A sheet-steel cabinet of some 80 kg is lowered over a machine and stands on six angle cleats. Four land on a ground plate 19.5 mm above the frame; the rear two need a support of their own at the same height, within 1 mm. Measured from the centreline, the frame offers M12 threads at ±138 mm, in a pad 20 mm thick. The cabinet's inner walls are at ±198 mm. Each cleat is 30 mm wide, reaches 40 mm in from its wall, has a 5 mm upright leg against it, and is held by an M6 screw at ±172 mm. The screws that fix the cleats to the walls stand 3 mm out of those legs, at the height of the support's ends. The welded cabinet may be 3 mm out and has to be centred before it is screwed down. One goes into each of 150 machines a year.

One bar across the machine serves both cleats and keeps them level with each other. Cut from 20 mm S235 plate, it nominally stands 0.5 mm higher than the ground plate, within the limit. Rolled plate of this size may be 1 mm over, though, which would make that 1.5 mm, and the powder coat adds up to 0.2 mm. So the bar is cut from plate that measures 20.3 mm at most, and then needs no grinding.

Its length of 372 mm leaves 12 mm to each wall, 7 mm to the cleats' upright legs and 4 mm to the tips of the screws in them. That covers the cabinet's 3 mm error with 1 mm to spare as it is lowered past. At 40 mm wide it gives a 30 mm cleat 5 mm on either side.

The M12 holes are 13.5 mm. An M12 × 35 screw passes through the 20 mm and leaves 15 mm in the frame's threads. The M6 threads for the cleats go right through, so they can be tapped without a blind end. The outline is laser-cut, the holes drilled in a jig, and the bar powder coated.

The model, in CadQuery:

```python
"""Cabinet plinth."""

import cadquery as cq

CLEAR = {3: 3.4, 4: 4.5, 5: 5.5, 6: 6.6, 8: 9, 10: 11, 12: 13.5}
PAD_BOLTS = (45, 138)
MAST_FOOT_HALF = 186
PLINTH = (40, 20)
CLEAT_Y = 172


def both(size):
    return -size, size


t = PLINTH[1]

result = (
    cq.Workplane("XY")
    .rect(PLINTH[0], 2 * MAST_FOOT_HALF)
    .extrude(t)
    .edges("|Z")
    .fillet(3)
)

plinth_bolts = (
    cq.Workplane("XY")
    .pushPoints([(0, y) for y in both(PAD_BOLTS[1])])
    .circle(CLEAR[12] / 2)
    .extrude(t)
)

cleat_threads = (
    cq.Workplane("XY")
    .pushPoints([(0, y) for y in both(CLEAT_Y)])
    .circle(6 / 2)
    .extrude(t)
)

result = result.cut(plinth_bolts).cut(cleat_threads)
```
